Between a toy robot's gearbox and each wheel's open gears, something must slip before the gearbox teeth break. This part is the driving half; 200,000 are needed a year.

Distances run outward from the torso cover's face.
- Driven by a 4.6 mm square at 0.4 to 4.6, with a hole in its end for a 2.3 mm screw.
- Carries and centres a gear with a 25.8 mm bore at 9.2 to 13.4. The gear's web, at 13.4, has 18 radial dogs pointing inward, 0.8 high, 1.2 wide at the tip, with 45-degree flanks.
- The gear's spring well, 10 across, reaches in to 6.1; its floor has a 5.0 mm hole.
- The spring must be held 5 mm long, at 8 N, between 7.4 and the screw's 7 mm flange.
- Transmit 0.11 N m; slip below 0.26 N m. Silicone grease.

The gear needs a long-lived sliding seat and dogs that ride over each other, so I mould the part in acetal.

It is a cup. Its outside, 25.7 mm at the back and 25.5 at the rim, centres the gear in the 25.8 bore. The rim, about 1.5 mm thick, has 18 grooves that match the dogs. Placing them at the rim gives the spring its largest radius: 8 N on 45-degree flanks at 12 mm makes 0.10 N m before friction. I estimate 0.14 to 0.24 with grease, to be tested.

A hub grips the square. From it a 4.6 mm post passes through the hole in the gear's well and ends 12.4 mm out. The screw clamps on that post, so the post sets the spring's length and not the hand that tightens the screw. The hub stops 0.2 mm short of the well.

CAD program (CadQuery, mm):

```python
"""Clutch. A cup on the output gear's square, with grooves in its rim.

w (z) runs outward from the robot's middle; the torso cover's face lies at w = 31.
"""

import math
import cadquery as cq

WALL = 1.5
DRAFT = 0.6
FIT = 0.1  # between pieces that lie against each other
CLEAR = 2.5
KEY_FLATS = 4.6
GEAR_X = 40.7
GEAR_FACE = 5.2
SQUARE_FROM, SQUARE_TO = 31.4, 35.6  # the output gear's end
CLUTCH_D, CLUTCH_X, CLUTCH_HUB, CLUTCH_POST, CLUTCH_SEAT = 25.6, 33, 8.6, 4.6, 43.4
DOGS, DOG_HEIGHT, DOG_TOP = 18, 0.8, 1.2  # flanks of 45 degrees


def turned(profile):
    """A profile of (radius, w) turned about the pull."""
    return cq.Workplane("XZ").polyline(profile).close().revolve(360, (0, 0, 0), (0, 1, 0))


def taper(length):
    return abs(length) * math.tan(math.radians(DRAFT))


def disc(d, w0, w1):
    """A disc from w0 to w1, d across at w0 and narrowing by the draft."""
    return turned([(0, w0), (d / 2, w0), (d / 2 - taper(w1 - w0), w1), (0, w1)])


def pin(d, root, tip):
    """A boss, or the pin that cores a hole: d across at the tip and wider toward the root."""
    return turned([(0, root), (d / 2 + taper(tip - root), root), (d / 2, tip), (0, tip)])


def key_socket(mouth, floor):
    way = 0.4
    narrow = KEY_FLATS + FIT
    wide = narrow + 2 * taper(floor - mouth)
    return (
        cq.Workplane("XY", origin=(0, 0, mouth))
        .rect(wide + 0.5, wide + 0.5)
        .workplane(offset=way)
        .rect(wide, wide)
        .workplane(offset=floor - mouth - way)
        .rect(narrow, narrow)
        .loft(ruled=True)
    )


GEAR_TO = GEAR_X + GEAR_FACE
GEAR_WEB = GEAR_TO - WALL


def dog(play):
    """A radial rib under the side gear's web, or with play the groove that it lies in."""
    half = DOG_TOP / 2 + play
    wide = half + DOG_HEIGHT + play + FIT
    return (
        cq.Workplane("YZ", origin=(CLUTCH_D / 2 - 2.4, 0, GEAR_WEB))
        .polyline([(-half, -DOG_HEIGHT - play), (half, -DOG_HEIGHT - play), (wide, FIT), (-wide, FIT)])
        .close()
        .extrude(3)
    )


top = SQUARE_TO + 1.3

# the cup
part = disc(CLUTCH_D + 0.1, CLUTCH_X, GEAR_WEB).cut(disc(CLUTCH_D - 3.2, GEAR_WEB + 1, CLUTCH_X + WALL))

# the grooves in its rim
groove = dog(0.02)
for k in range(DOGS):
    part = part.cut(groove.rotate((0, 0, 0), (0, 0, 1), 360 * k / DOGS))

# the hub and the post
part = (
    part.union(pin(CLUTCH_HUB, CLUTCH_X + 1, top))
    .union(pin(CLUTCH_HUB, CLUTCH_X + 1, SQUARE_FROM + FIT))
    .union(pin(CLUTCH_POST, top - 1, CLUTCH_SEAT))
)

# the socket for the square and the screw's hole
result = part.cut(key_socket(SQUARE_FROM + FIT, SQUARE_TO)).cut(pin(CLEAR, SQUARE_TO - 1, CLUTCH_SEAT + FIT))
```
